We need a key that turns a roll die with its shaft, 300 a year. The shaft's end is 40 mm in diameter and 26 mm long and finishes at a shoulder with a 0.8 mm fillet. The die is 26 mm wide, and its keyway is 12.1 mm wide and reaches 24.3 mm from the shaft's axis. Torque is 540 N m at worst. Operators pull the die off forwards several times a day. The key must stay on the shaft when they do, and it must also keep a loose sleeve, 11 mm long with a 45.1 mm bore, from falling off the 45 mm seat behind the shoulder. The die should find the shaft before it has to find the key.

At 20 mm radius, 540 N m is 27 kN on the key's side. The key is 12 x 10 x 21 mm, sunk 6 mm into the shaft. Its corners are only 2.6 mm in radius, so 15.8 mm of its length is flat. With about 4.3 mm of height in the die, that bears with roughly 400 MPa. Mild key steel would yield, so it is milled from 42CrMo4 bought hardened and tempered.

An M4 cap screw holds it down, so it stays when the die comes off. The head sits in a 4.4 mm deep counterbore, below the key's top. That top is 24 mm from the axis. The sleeve, still centred on its seat when it meets the key, has a bore radius of 22.55 mm and can't pass.

The length leaves 3 mm of plain shaft in front, which centres the die before the keyway reaches the key, and keeps the seat clear of the shoulder's fillet. The edges are chamfered by 0.6 mm.

The part in FreeCAD (millimetres):

```python
"""Die key."""

import FreeCAD as App
import Part
from FreeCAD import Vector

CLEAR = {4: 4.5, 5: 5.5, 6: 6.6, 10: 11, 12: 13.5}
DIE_KEY = (12, 10, 21, 6)
KEY_CBORE = (8, 4.4)
KEY_CORNER = 2.6
KEY_EDGE = 0.6


def is_upright(edge):
    return abs(edge.Vertexes[0].Z - edge.Vertexes[-1].Z) > 1e-4


def roll_key(width, height, length, _):
    """A key with small corners, which bears along most of a short seat; it stands on z = 0."""
    key = Part.makeBox(length, width, height, Vector(-length / 2, -width / 2, 0))
    key = key.makeFillet(KEY_CORNER, [e for e in key.Edges if is_upright(e)])
    return key.makeChamfer(KEY_EDGE, [e for e in key.Edges if not is_upright(e)])


height = DIE_KEY[1]
hole = Part.makeCylinder(CLEAR[4] / 2, height + 2, Vector(0, 0, -1))
cbore = Part.makeCylinder(
    KEY_CBORE[0] / 2, KEY_CBORE[1] + 1, Vector(0, 0, height - KEY_CBORE[1])
)

result = roll_key(*DIE_KEY).cut(hole.fuse(cbore))
Part.show(result)
```
